We need 2,700 fixed rails a year for small crossed-roller slides, two to a slide.

Datum: the slide's centreline, with z = 0 on the rail's seat. The 2 mm rollers run with their axes crossed in a row at y = 6, z = 3. On their inner side is the moving rail, whose face is at y = 5.6. A cage 0.5 mm thick, centred at y = 6, runs between the two. The wall behind the rail is at y = 12, or at y = 12.2 behind a rail that is pushed sideways. A moving plate passes at z = 6.5.

The seat has M1.6 threads at x = ±7.5 and ±22.5, y = 9.5. Some of the rails are pushed sideways by up to 0.2 mm before their screws are tightened.

Cages are 38 mm long and move ±11 mm, or 34 mm long and move ±13 mm. Each end of the rail must be able to take a stop for the cage's 1.8 mm square buffer, which stands on edge in the roller row. A row carries up to about 30 N. Clean room air, no seal, very little grease.

Rollers on a line contact need a hard, straight raceway that does not rust in open air. I use 440C stainless, milled and drilled soft, then hardened and ground.

Both cages give the same length: 38 + 2 × 11 = 60 and 34 + 2 × 13 = 60 mm. The section is 5.6 × 6 mm, from y = 12 to y = 6.4, which leaves 0.8 mm to the moving rail for the 0.5 mm cage. The top is 0.5 mm below the plate.

The raceway is a 90° vee at z = 3. A slot 0.5 mm wide at its root lets the grinding wheel run out.

The four screw holes are 2 mm for M1.6, so the rail can shift by 0.2 mm. Their counterbores are 1.7 mm deep and sink the heads. They leave 1.2 mm of steel to the raceway.

Each end has an M2.5 thread at mid-height. The head of a pan screw there reaches into the roller row and stops the buffer.

The model, in CadQuery:

```python
"""Side rail, drawn about its own middle: y = 0 here is 9.2 from the slide's centreline."""

from math import radians, sqrt, tan
import cadquery as cq

JACKPOST = 2.18
BORE = {1.6: 3.4, 2.5: 5, 3: 6}
PITCH = {1.6: 0.35, 2: 0.4, JACKPOST: 0.454, 2.5: 0.45, 3: 0.5}
LENGTH = 60
WIDTH = 30
WALL = 3
RAIL_H = 6
SIDE_W = 5.6
CENTRE_W = 11.2
ROLLER = 2
RAIL_HOLES = (-22.5, -7.5, 7.5, 22.5)
RAIL_HOLE_Y, RAIL_HOLE_D, RAIL_BORE_DEPTH = 9.5, 2, 1.7  # these leave 1.2 of steel behind the raceway
END_THREAD = 3.7
ROOT_W, ROOT_AT = 0.5, 1.45  # grinding relief in the vee, from the rollers' middle
CHANNEL = WIDTH - 2 * WALL
SIDE_Y = (CHANNEL - SIDE_W) / 2
ROLLER_Y = (CENTRE_W / 2 + SIDE_Y - SIDE_W / 2) / 2


def blind(d, depth, tapped=True, point=140):
    """A blind hole below z = 0 with its drill point; under a thread or a reamed seat the core runs two pitches on."""
    pitch = PITCH[d] if tapped else 0
    core, floor = (d - pitch) / 2, -depth - 2 * pitch
    return (
        cq.Workplane("XZ")
        .moveTo(0, 0)
        .lineTo(d / 2, 0)
        .lineTo(d / 2, -depth)
        .lineTo(core, -depth)
        .lineTo(core, floor)
        .lineTo(0, floor - core / tan(radians(point / 2)))
        .close()
        .revolve(360, (0, 0), (0, 1))
    )


def rail(width, height, vees, vee_z, end_holes):
    """A bar with a 90 degree vee round each row of rollers, and threads for the end screws."""
    m25 = blind(2.5, END_THREAD)
    bar = cq.Workplane("XY").box(LENGTH, width, height, centered=(True, True, False))
    rows = cq.Workplane("YZ").pushPoints([(y, vee_z) for y in vees])
    bar = bar.cut(rows.polygon(4, ROLLER * sqrt(2)).extrude(LENGTH / 2, both=True))
    bar = bar.cut(rows.rect(2 * ROOT_AT, ROOT_W).extrude(LENGTH / 2, both=True))
    for s in (-1, 1):
        for y in end_holes:
            bar = bar.cut(m25.rotate((0, 0, 0), (0, 1, 0), 90 * s).translate((s * LENGTH / 2, y, vee_z)))
    return bar


blank = rail(SIDE_W, RAIL_H, [ROLLER_Y - SIDE_Y], RAIL_H / 2, [0])
side = (
    blank.faces(">Z")
    .workplane(origin=(0, RAIL_HOLE_Y - SIDE_Y, RAIL_H))
    .pushPoints([(x, 0) for x in RAIL_HOLES])
    .cboreHole(RAIL_HOLE_D, BORE[1.6], RAIL_BORE_DEPTH)
)

result = side
```
